- Keeps rain and mud out of a robot's electronics case, and comes off for work on the controls.
- Datum: middle of the case's opening, which is 266 × 196 mm.
- A flange surrounds the opening, 306 × 236 outside. Its M4 threads lie at x 0 and ±110 with y ±110, and at x ±145 with y 0.
- A foam gasket, 3 mm thick, lies on the flange. Spacers at the screws, 8 across and 2 high, limit its squeeze.
- Chain guards stand at y ±119.5, and bearing supports at x 157.
- The deck's girders come down to 37 mm above the gasket.
- 40 a year.

The guards leave 239 mm across, and the gasket needs backing out to the flange's edge. A flat sheet of 306 × 236 mm does both and clears each guard by 1.5 mm. Turned-down edges would have no room there, and the case needs none, as the gasket makes the seal.

I cut it by laser from 1.9 mm aluminium 5052 and powder coat it. Without bends it stays flat, which the foam relies on.

Eight screws lie no more than about 115 mm apart round the edge. The lid comes down on the spacers and presses the foam from 3 to 2 mm, however hard the screws are tightened.

The holes are 4.5 mm, which leaves M4 screws room for the flange's tolerances. The corners have an 18 mm radius, so no sharp point meets a hand when the lid is lifted out between the guards.

CAD program (build123d, mm):

```python
"""Case lid."""

from build123d import *

SHEET = 1.9
M4_HOLE = 4.5
SIDES = (-1, 1)  # left, right
CASE_L = 270
CASE_W = 200
CASE_LIP = 18
LID_SCREWS = [*((x, side * (CASE_W / 2 + 10)) for x in (-110, 0, 110) for side in SIDES), *((end * (CASE_L / 2 + 10), 0) for end in SIDES)]


def holes(places, d):
    with BuildSketch() as pattern:
        with Locations(*places):
            Circle(d / 2)
    return pattern.sketch


def lid_outline(hole):
    with BuildSketch() as lid:
        RectangleRounded(CASE_L + 2 * CASE_LIP, CASE_W + 2 * CASE_LIP, CASE_LIP)
        add(holes(LID_SCREWS, hole), mode=Mode.SUBTRACT)
    return lid.sketch


with BuildPart() as lid:
    extrude(lid_outline(M4_HOLE), SHEET)

result = lid.part
```
